- Upright wall in a circuit breaker's drive box; it carries latch, trip shaft and switchgear. 2,000 a year, indoors.
- (x, z): forward from the pole axes, up from the underside.
- Box inside: floor z = 4, roof 434, back x = 150, sloping below z = 221 to (97, 62); front rail at x = 306. Both are 4 mm sheet with slots 12.2 x 6.2 for tenons: in the floor at x = 124 and 250, in the rail at z = 423. The floor turns up at the front with an inside radius of 4.
- A 30 mm shaft with cranks welded on comes from the front to (170, 123).
- 12 mm pins, shared with a wall 44 mm away: latch (228, 70), loaded with 1.1 kN midway; stops (198.7, 160.5), (215, 93.4), (284.2, 154.8).
- Trip shaft: bush 14 x 6 at (250, 202). Its 5 mm post, 28 below, may swing ±10°.
- Auxiliary switch (255, 350): its 8 mm shaft passes through, M5 at ±21 in z. Screwdriver access at (285, 342) and (285, 358).
- Coil bracket: M6 at (256, 243), (256, 263). Rectifiers: M4 at (184, 250), (222, 250). Spring post: 5 mm at (283, 215).
- Wiring passes (180, 356); hands reach pins at (170, 41).

Since the main shaft arrives with its cranks welded on, it can't be threaded through a round hole. A throat 34 mm wide, open to the front, lets the 30 mm shaft slide in.

The wall is laser-cut from 6 mm S235. That thickness seats the bush over its full 6 mm and gives six turns of M6 thread. The latch's load is shared by two walls, so its pin presses here with 550 N / (12 x 6 mm²) = 8 MPa.

Two tenons in the floor and one in the front rail locate the wall for welding. Holes for pins and bush are reamed afterwards, in line with the neighbouring walls, because welding would pull finished holes out of line.

A slot 14.7 mm long ends the trip shaft's swing: the 5 mm post meets its ends after 20 degrees, so no separate stop is needed. Two 8 mm holes pass a screwdriver. Large windows save mass, lead the wiring through and admit a hand to the link pins. Edges left as the laser cuts them can cut fingers and chafe the wiring, so the windows' edges are broken by 0.3 mm on both faces before the wall is welded in.

The model, in build123d:

```python
"""Switch wall, drawn flat: x is the brief's x, y is the brief's z, and the thickness runs along z."""

import math
from functools import cache
from build123d import *

def polar(centre, radius, angle):
    return Vector(centre) + Vector(radius, 0).rotate(Axis.Z, angle)


def heading(start, end):
    return math.degrees(math.atan2(end.Y - start.Y, end.X - start.X))


SIDES = (-1, 1)
SHEET, BEND_R = 4, 4
REAR_X, BACK_X, FRONT_X = -84, 146, 310
SHELF_Z, ROOF_Z = 66, 438
SLOPE_FOOT, SLOPE_TOP = Vector(94, SHELF_Z), Vector(BACK_X, 222)
WALL, WALL_X = 6, (110, 304)  # thickness, and extent in x
RAIL_H, WIRE_WINDOW, DRIVER_HOLE = 22, (160, 202, 328, 416), 8
LINK_WINDOW = (128, 194, 22, 86)
TOE_WINDOW = (252, 288, 22, 86)
ROOF_WINDOW = (218, 288, 388, 416)
WINDOW_CORNER = 12
EDGE_BREAK = 0.3  # on the windows' edges, which hands and wiring pass
SWITCH_WALL_WINDOW = (166, 288, 282, 312)
RAIL_Z = ROOF_Z - SHEET - RAIL_H / 2
TENON_X = (124, 250)
TENON_W = 12
TENON_L = 3.5
MAIN = Vector(170, 123)
SWING = 36.6
MAIN_D = 30
FULL_SWING = SWING + 2.5
PIN_D = 12
BUSH_D = 14
HUB_R = 22
EYE_R = 12
RELEASE, RELEASE_TILT = Vector(250, 202), 10
LATCH = Vector(228, 70)
LATCH_BACK = Vector(33, 98)
LATCH_REST, LATCH_SWING = 1.2, 11  # degrees: unloaded, the latch's tail stands 2.8 mm off the trip shaft; tripped, it swings through
LATCH_STOP = LATCH + (LATCH_BACK + Vector(PIN_D / 2, -4)).rotate(Axis.Z, -LATCH_SWING)
LATCH_CRANK_R = 55
LATCH_ANGLE = 26.6
FLANK = math.degrees(math.acos((HUB_R - EYE_R) / LATCH_CRANK_R))
OPEN_STOP = polar(polar(MAIN, HUB_R + PIN_D / 2, LATCH_ANGLE + FLANK), 38, LATCH_ANGLE + FLANK - 90)
CLOSED_STOP = polar(polar(MAIN, HUB_R + PIN_D / 2, LATCH_ANGLE - FULL_SWING - FLANK), 46, LATCH_ANGLE - FULL_SWING - FLANK + 90)
HUB_BACK = 9
POST_D = 5
POST_ARM = 28
RETURN_SPAN = 49.5
LATCH_POST = polar(LATCH, POST_ARM, LATCH_REST - 90)
PRESSED_POST, PADDLE_POST = (polar(RELEASE, POST_ARM, -90 + s * RELEASE_TILT) for s in SIDES)
BLOCK_SWING = 13
BLOCKED = RELEASE + Vector(-HUB_BACK, -POST_ARM).rotate(Axis.Z, RELEASE_TILT)
BLOCK_ANGLE = heading(OPEN_STOP, BLOCKED) - BLOCK_SWING
BLOCK_POST = polar(OPEN_STOP, POST_ARM, BLOCK_ANGLE)
LATCH_ANCHOR, TRIP_ANCHOR, CLOSE_ANCHOR, BLOCK_ANCHOR = (polar(p, RETURN_SPAN, a) for p, a in ((LATCH_POST, 0), (PADDLE_POST, 55), (PADDLE_POST, 32), (BLOCK_POST, 90)))
COIL_SCREWS = [Vector(256, 243), Vector(256, 263)]
AUX = Vector(255, 350)
AUX_SCREWS, COUNTER_SCREWS = [Vector(0, s * 21) for s in SIDES], [Vector(30, s * 8) for s in SIDES]
RECTIFIERS = [Vector(x, 250) for x in (222, 184)]
CLEAR = {3: 3.4, 4: 4.5, 5: 5.5, 6: 6.6, 8: 9, 10: 11, 12: 13.5}


def outline(*points):
    """A polygon that faces up, whichever way round its points run."""
    points = [Vector(p) for p in points]
    area = sum(a.cross(b).Z for a, b in zip(points, points[1:] + points[:1]))
    with BuildSketch() as sketch:
        Polygon(*(points if area > 0 else points[::-1]), align=None)
    return sketch.sketch


def field(x0, x1, y0, y1, corner=0):
    with BuildSketch() as sketch:
        with Locations(((x0 + x1) / 2, (y0 + y1) / 2)):
            Rectangle(abs(x1 - x0), abs(y1 - y0))
        if corner:
            fillet(sketch.vertices(), corner)
    return sketch.sketch


def taper(start, r0, end, r1):
    """Two round ends and the tangents between them."""
    start, end = Vector(start), Vector(end)
    way, flank = heading(start, end), math.degrees(math.acos((r0 - r1) / (end - start).length))
    with BuildSketch() as sketch:
        with BuildLine():
            first = ThreePointArc(*(polar(start, r0, way + a) for a in (flank, 180, -flank)))
            second = ThreePointArc(*(polar(end, r1, way + a) for a in (-flank, 0, flank)))
            Line(first @ 1, second @ 0)
            Line(second @ 1, first @ 0)
        make_face()
    return sketch.sketch


@cache
def frame_section(inset=0):
    """The side view of the frame, or of the room inside it, running out past the front."""
    with BuildSketch() as sketch:
        add(outline((REAR_X, 0), (2 * FRONT_X, 0), (2 * FRONT_X, ROOF_Z), (BACK_X, ROOF_Z), SLOPE_TOP, SLOPE_FOOT, (REAR_X, SHELF_Z)))
        fillet([v for v in sketch.vertices() if v.X < REAR_X + 1 or (v.X < FRONT_X and v.Y > ROOF_Z - 1)], BEND_R + SHEET)
        fillet([v for v in sketch.vertices() if v.X > 0 and SHELF_Z - 1 < v.Y < SLOPE_TOP.Y + 1], BEND_R)
        if inset:
            offset(amount=-inset)
    return sketch.sketch


def wall_section(top, throat, windows, *holes):
    """A partition with its tenons: the main shaft enters its throat from the front, and a corner clears the floor's bend. holes: (diameter, places)."""
    with BuildSketch() as sketch:
        add(frame_section(SHEET))
        add(field(*WALL_X, 0, top), mode=Mode.INTERSECT)
        with Locations(*[(x, SHEET) for x in TENON_X]):
            Rectangle(TENON_W, 2 * TENON_L)
        if top > RAIL_Z:
            add(field(WALL_X[1], FRONT_X - SHEET + TENON_L, RAIL_Z - TENON_W / 2, RAIL_Z + TENON_W / 2))
        add(taper(MAIN, throat / 2, (FRONT_X, MAIN.Y), throat / 2), mode=Mode.SUBTRACT)
        add([field(*window, WINDOW_CORNER) for window in (WIRE_WINDOW, *windows)], mode=Mode.SUBTRACT)
        for diameter, places in ((2 * BEND_R, [(WALL_X[1], SHEET)]), *holes):
            with Locations(*places):
                Circle(diameter / 2, mode=Mode.SUBTRACT)
    return sketch.sketch


def around(centre, places):
    return [centre + p for p in places]


@cache
def make_switch_wall():
    with BuildPart() as wall:
        with BuildSketch():
            add(wall_section(ROOF_Z, MAIN_D + 4, [LINK_WINDOW, TOE_WINDOW, SWITCH_WALL_WINDOW, ROOF_WINDOW],
                             (PIN_D, [LATCH, OPEN_STOP, CLOSED_STOP, LATCH_STOP]), (BUSH_D, [RELEASE, AUX]), (6, COIL_SCREWS),
                             (CLEAR[5], around(AUX, AUX_SCREWS)), (DRIVER_HOLE, around(AUX, COUNTER_SCREWS)), (POST_D, [TRIP_ANCHOR]), (4, RECTIFIERS)))
            add(post_slot(), mode=Mode.SUBTRACT)
        extrude(amount=WALL)
        rims = [rim for face in wall.faces().filter_by(Axis.Z) for rim in face.inner_wires() if rim.length > 100]  # only the windows are so large
        chamfer([edge for rim in rims for edge in rim.edges()], EDGE_BREAK)
    return wall.part


def post_slot():
    """Its ends stop the trip shaft's post."""
    return field(PRESSED_POST.X - POST_D / 2, PADDLE_POST.X + POST_D / 2, PADDLE_POST.Y - 4, PADDLE_POST.Y + 4, 2)


result = make_switch_wall()
```
